- Hangs a cooling fan inside the rear hood of a printer's electronics box.
- Datum: the fan's centre, on its rear face; x across, y to the rear, z up, in mm.
- Fan: 60 x 60 x 15, about 40 g, lying ahead of the datum, with M3 screws on a 50 square that come from its front. It draws air from the rear.
- The hood's ceiling is at z = 44.5. It has seven vent slots, 3.6 wide and 10 apart, the middle one at x = 0, which run from y = -7.8 to 6.8.
- No new holes may be made in the hood, and some slots must stay open.
- The hood's rear wall is 22.5 behind the datum up to z = 37, and slopes in from there to 15 at the ceiling.
- Load: the fan's weight and vibration. Air up to 40 °C.
- 20 a year.

The vent slots are the ceiling's only openings, so the holder hangs from them. M3 screws drop through four of the seven, at x = ±10 and ±30, and the other three stay open ahead of the holder.

Below them a rail 10 mm deep carries four inserts at y = 5. The fan's plate hangs from the rail. It is 70 mm wide and 5 mm thick, and its 57 mm opening passes nearly the fan's full stream. Four more inserts on the 50 mm square take the fan's screws. The plate ends 2 mm below the fan.

The load is only 0.4 N, so stiffness against rattling matters more than strength, and the rail along the top edge gives it. The plate ends 5 mm behind the datum, which leaves 17.5 mm to the rear wall for the incoming air. The rail ends 10 mm behind the datum, and clears the wall's slope by 5 mm at the ceiling.

PETG suits 40 °C air. The piece is printed flat on the fan's face, so the rail grows upward and needs no support.

CAD program (CadQuery, mm):

```python
"""Box fan holder. The brief's datum is at y = 86 here; x and z are the same."""

import cadquery as cq

INSERT_D = 4
BOX_H = 94
BOX_WALL = 2.5
REAR_SLOT_PITCH = 10
REAR_SLOT_Y = (80, 91)
BOX_FAN_S = 60
BOX_FAN_P = 50
BOX_FAN_Y = 86
BOX_FAN_HANGERS = [(k * REAR_SLOT_PITCH, REAR_SLOT_Y[1]) for k in (-3, -1, 1, 3)]

BOX_TOP = BOX_H / 2

top, thickness = BOX_TOP - BOX_WALL, 5
corner = (True, False, False)

plate = (
    cq.Workplane("XY", origin=(0, BOX_FAN_Y, -32))
    .box(70, thickness, top + 32, centered=corner)
    .edges("|Y")
    .chamfer(1)
)
rail = cq.Workplane("XY", origin=(0, BOX_FAN_Y, top - 7)).box(70, 10, 6, centered=corner)
rail_top = cq.Workplane("XY", origin=(0, BOX_FAN_Y, top - 1)).box(68, 10, 1, centered=corner)

holder = (
    plate.union(rail)
    .union(rail_top)
    # air opening and fan screws
    .copyWorkplane(cq.Workplane("XZ", origin=(0, BOX_FAN_Y, 0)))
    .circle((BOX_FAN_S - 3) / 2)
    .cutBlind(-thickness)
    .copyWorkplane(cq.Workplane("XZ", origin=(0, BOX_FAN_Y, 0)))
    .rarray(BOX_FAN_P, BOX_FAN_P, 2, 2)
    .circle(INSERT_D / 2)
    .cutBlind(-thickness)
    # hanger inserts, from the top
    .copyWorkplane(cq.Workplane("XY", origin=(0, 0, top)))
    .pushPoints(BOX_FAN_HANGERS)
    .circle(INSERT_D / 2)
    .cutBlind(-6)
)

result = holder
```
